Design the outward shell of a serving robot's forearm. The same part should fit both arms; on the right one it sits upside down. Datum: elbow end, on the seam with the inner shell; z towards the hand, x up, y towards the body.

- Seam, z/half-height: 0/12 4/24 16/35 50/47 105/54 180/57 260/52 320/40 348/27 360/16 364/8
- Steel plate inside: outer face at y = 4, 3 mm thick, holes on x = 0. Tapping screws, 4.2 × 16 mm, go inward at z = 85 and 190, and come outward at z = 295.
- Elbow block: 52 mm high, 12.7 mm long, at z = 20, leaving outward.
- Grey insert, 1.5 mm thick, flush, hides the outer screws. Half outline (x,z): 0,42 24,43 35,54 44,108 48,175 43,203 25,216 0,219
- On the middle line, the upper arm's skin lies at y = −14 by the elbow end, −16 at z = 50 and −20 at its edge, z = 59.
- No tray load. 2,000 a year.

Fitting both arms means that the shell must be the same above and below its middle line. Outline, insert bed, slot and screws are all symmetrical about it, so one mould makes all 2,000. It is ABS with a 3 mm wall.

Two wells take the screws that go inward. Their 2.5 mm floors reach through the seam to y = 4 and bear on the steel. The screws clamp shell and plate together and bite into the inner shell. Near the hand a plain boss, with its face at the same level, receives the screw from the other side. No screw head then shows on the outside there.

The insert's bed is 1.5 mm deep with 0.3 mm round the edge, and covers both wells. The elbow block passes through a slot of 53.4 × 14.1 mm. At that end the shell bulges only 5 to 14 mm, to stay off the upper arm; further out it deepens to 27 mm.

The model, in build123d:

```python
"""Forearm outer."""

import math
from bisect import bisect
from collections import namedtuple
from functools import cache
from itertools import accumulate, pairwise
from build123d import *

SIDES = (1, -1)  # left, right
WALL = 3.0
REBATE = 1.5
DRAFT = 1.5
SEAM = 0.3
CLEAR = {3: 3.4, 4: 4.5, 5: 5.5, 6: 6.6, 8: 9.0}
BOSS_D = 8.4
PILOT_D = 3.3
WELL_D = 11
WELL_WALL = 2
WELL_FLOOR = 2.5
SPLIT_Y = -27  # for SKIRT and PAN, other covers of the robot: body() only checks that this shell is neither
SKIRT = tuple((z, -w, w, front, back, SPLIT_Y, 2.1, 2.05) for z, w, front, back in (
    (30, 272, -269, 298), (52, 267, -268, 290), (151, 242, -262, 251), (280, 208, -254, 200), (380, 187, -245, 166),
    (470, 174, -232, 145), (570, 164, -213, 125), (660, 156, -192, 108), (740, 148, -169, 94), (780, 141, -149, 86),
    (805, 134, -130, 80), (825, 126, -116, 74), (838, 116, -108, 67), (845, 104, -103, 58)))
PAN_Z = 17
CREASE_Z = SKIRT[1][0]
PAN = tuple((z, SKIRT[1][1] + i, SKIRT[1][2] - i, SKIRT[1][3] + i, SKIRT[1][4] - i, *SKIRT[1][5:]) for z, i in (
    (PAN_Z, 28), (18, 21), (22, 14), (33, 6), (CREASE_Z, 0), (62, -2)))
FOREARM = tuple((z, -h, h, outer, inner, 0, 2.4, 2.4) for z, h, outer, inner in (  # z runs from the elbow to the hand
    (0, 12, -5, 6), (4, 24, -7, 14), (16, 35, -9, 24), (50, 47, -13, 32), (105, 54, -22, 35), (180, 57, -27, 36),
    (260, 52, -26, 36), (320, 40, -19, 35), (348, 27, -11, 30), (360, 16, -7, 19), (364, 8, -5, 8)))
FOREARM_INSERT = ((0, 42), (24, 43), (35, 54), (44, 108), (48, 175), (43, 203), (25, 216), (0, 219))
ELBOW_BLOCK = (25.4, 12.7, 52)
FOREARM_BACK = 20
FOREARM_CORE_Y = 4
FOREARM_SCREWS, HAND_SCREW = ((0, 85), (0, 190)), (0, 295)  # two under the insert, and one that comes from the inner side


def facing(point, way, x_dir=None):
    """A place whose z axis points that way."""
    return Plane(point, x_dir=x_dir or ((0, 1, 0) if abs(Vector(way).X) > 0.9 else (1, 0, 0)), z_dir=way).location


FRONT = (0, -1, 0)


def between(keys, values, key):
    k = min(max(bisect(keys, key), 1), len(keys) - 1)
    return values[k - 1] + (values[k] - values[k - 1]) * (key - keys[k - 1]) / (keys[k] - keys[k - 1])


def section(z, x0, x1, front, back, mid, n_front, n_back, draft=0.0):
    """The outline at height z: two superellipses that meet at y = mid and lean in from there by the draft."""
    x, half, edges = (x0 + x1) / 2, (x1 - x0) / 2, []
    for deep, power in ((front - mid, n_front), (back - mid, n_back)):
        lean = min(math.tan(math.radians(draft)) * abs(deep), 0.6 * half)
        turns = [k * math.pi / 200 for k in range(201)]
        rise = [math.sin(t) ** (2 / power) if 0 < k < 200 else 0 for k, t in enumerate(turns)]
        fine = [complex(x + (half - lean * r) * math.copysign(abs(math.cos(t)) ** (2 / power), math.cos(t)), mid + deep * r) for t, r in zip(turns, rise)]
        run = [0, *accumulate(abs(b - a) for a, b in pairwise(fine))]
        points = [between(run, fine, run[-1] * k / 14) for k in range(15)]
        ways = [Vector(-lean, way * deep).normalized() * (run[-1] / 14) for way in SIDES]
        edges.append(Edge.make_spline([Vector(p.real, p.imag, z) for p in points], ways, parameters=list(range(15)), scale=False))
    return Wire(edges)


@cache
def faired(rows):
    """Many rows at even steps, on curves that pass through the given ones and never overshoot them."""
    steps = [math.hypot(b[0] - a[0], max(abs(v - u) for u, v in zip(a[1:5], b[1:5]))) for a, b in pairwise(rows)]
    rates = [[(v - u) / h for u, v in zip(a, b)] for (a, b), h in zip(pairwise(rows), steps)]
    slopes = [rates[0], *([2 * p * q / (p + q) if p * q > 0 else 0 for p, q in zip(a, b)] for a, b in pairwise(rates)), rates[-1]]
    run, out = [0, *accumulate(steps)], []
    for s in (run[-1] * i / 400 for i in range(400)):
        k = bisect(run, s) - 1
        t, h = (s - run[k]) / steps[k], steps[k]
        out.append([(1 + 2 * t) * (1 - t) ** 2 * a + t * (1 - t) ** 2 * h * p + t * t * (3 - 2 * t) * b + t * t * (t - 1) * h * q
                    for a, b, p, q in zip(rows[k], rows[k + 1], slopes[k], slopes[k + 1])])
    return [*out, rows[-1]]


@cache
def profile(rows, column, shift):
    line = [complex(r[0], r[column]) for r in faired(rows)]
    moved = [(a + b) / 2 + 1j * shift * (b - a) / abs(b - a) for a, b in pairwise(line)]
    return [p.real for p in moved], [p.imag for p in moved]


def row_at(rows, z, depth=0.0):
    """The row at height z of the surface that lies so deep under the skin."""
    return [z, *(between(*profile(rows, i, shift), z) for i, shift in enumerate((depth, -depth, depth, -depth, 0, 0, 0), 1))]


@cache
def body(rows, depth=0.0, span=None):
    """The solid that lies so deep under the skin; span keeps it between two heights. Moulded skins get draft."""
    first, last = rows[0][0], rows[-1][0]
    heights = [r[0] for r in faired(rows) if not span or span[0] <= r[0] <= span[1]]
    picked = [between(range(len(heights)), heights, (len(heights) - 1) * k / 29) for k in range(30)]
    draft = 0 if rows in (SKIRT, PAN) else DRAFT
    return Solid.make_loft([section(*row_at(rows, between((first, last), (first + depth, last - depth), z), depth), draft) for z in picked])


def slab(x=(-900, 900), y=(-900, 900), z=(-900, 1800)):
    return Solid.make_box(x[1] - x[0], y[1] - y[0], z[1] - z[0], Plane((x[0], y[0], z[0])))


def whole(half):
    """A symmetric outline from its half, which starts and ends on the middle line."""
    return [*half, *((-x, *rest) for x, *rest in half[-2:0:-1])]


def curve(points, grow=0.0):
    """A smooth closed outline through the points, grown outward."""
    p = [complex(*q) for q in points]
    turn = math.copysign(1, sum((a.conjugate() * b).imag for a, b in pairwise([*p, p[0]])))
    ways = [(c - b) / abs(c - b) + (b - a) / abs(b - a) for a, b, c in zip([p[-1], *p], p, [*p[1:], p[0]])]
    p = [b - 1j * turn * grow * w / abs(w) for b, w in zip(p, ways)]
    loop = Edge.make_spline([Vector(q.real, q.imag) for q in (*p, p[0])], [Vector(ways[0].real, ways[0].imag).normalized()] * 2, scale=False)
    return Wire([loop.trim(k / 5, (k + 1) / 5) for k in range(5)])


def oblong(width, height, radius, x=0, y=0):
    with BuildSketch() as sketch:
        with Locations((x, y)):
            RectangleRounded(width, height, radius)
    return sketch.sketch.wire()


def along_y(outline, y0, y1):
    """An outline in x and z, drawn out from y0 to y1."""
    return Solid.extrude(Plane.XZ.offset(-y0) * Face(outline), Vector(0, y1 - y0, 0))


def rod(d, start, way, length, draft=0.0):
    plane = Plane(facing(start, way))
    if draft:
        return Solid.make_cone(d / 2, d / 2 + length * math.tan(math.radians(draft)), length, plane)
    return Solid.make_cylinder(d / 2, length, plane)


def boss(x, y, z, way):
    """A screw boss whose face lies at y and whose root is in the wall that way."""
    return rod(BOSS_D, (x, y, z), way, 45, 0.6) - rod(PILOT_D, (x, y, z), way, 45, -0.6)


def well(x, y, z, way, screw=4, d=WELL_D):
    """A screw well whose floor bears at y: its wall, and the room for the screw and the driver."""
    floor = Vector(x, y, z)
    room = rod(d, floor + Vector(way) * WELL_FLOOR, way, 80, 1) + rod(CLEAR.get(screw, screw), floor - Vector(way), way, 5)
    return rod(d + 2 * WELL_WALL, floor, way, 80, 1), room


Shell = namedtuple("Shell", "skin behind room bosses cuts", defaults=((), ()))


def past(way, gap=SEAM):
    """All that lies past a flat parting, for the half that faces that way."""
    return slab(y=(-gap, 900) if way is FRONT else (-900, gap))


def rebate(rows, outline, way):
    return along_y(curve(outline, SEAM), way[1], 200 * way[1]) - body(rows, REBATE)


ELBOW_SLOT = [size + 1.4 for size in ELBOW_BLOCK[1:]]


def forearm_outer():
    walls, rooms = zip(*(well(x, FOREARM_CORE_Y, z, FRONT) for x, z in FOREARM_SCREWS))
    room = body(FOREARM, WALL) + along_y(oblong(*ELBOW_SLOT[::-1], 1, y=FOREARM_BACK), 0, -20)
    bosses = [*walls, boss(HAND_SCREW[0], FOREARM_CORE_Y, HAND_SCREW[1], FRONT)]
    return Shell(body(FOREARM), past(FRONT), room, bosses, [rebate(FOREARM, whole(FOREARM_INSERT), FRONT), *rooms])


shell = forearm_outer()

with BuildPart() as hollow:
    add(shell.room)
    add(shell.behind)
    for feature in shell.bosses:
        add(feature, mode=Mode.SUBTRACT)
with BuildPart() as part:
    add(shell.skin)
    add(hollow.part, mode=Mode.SUBTRACT)
    for feature in shell.cuts:
        add(feature, mode=Mode.SUBTRACT)

result = part.part
```
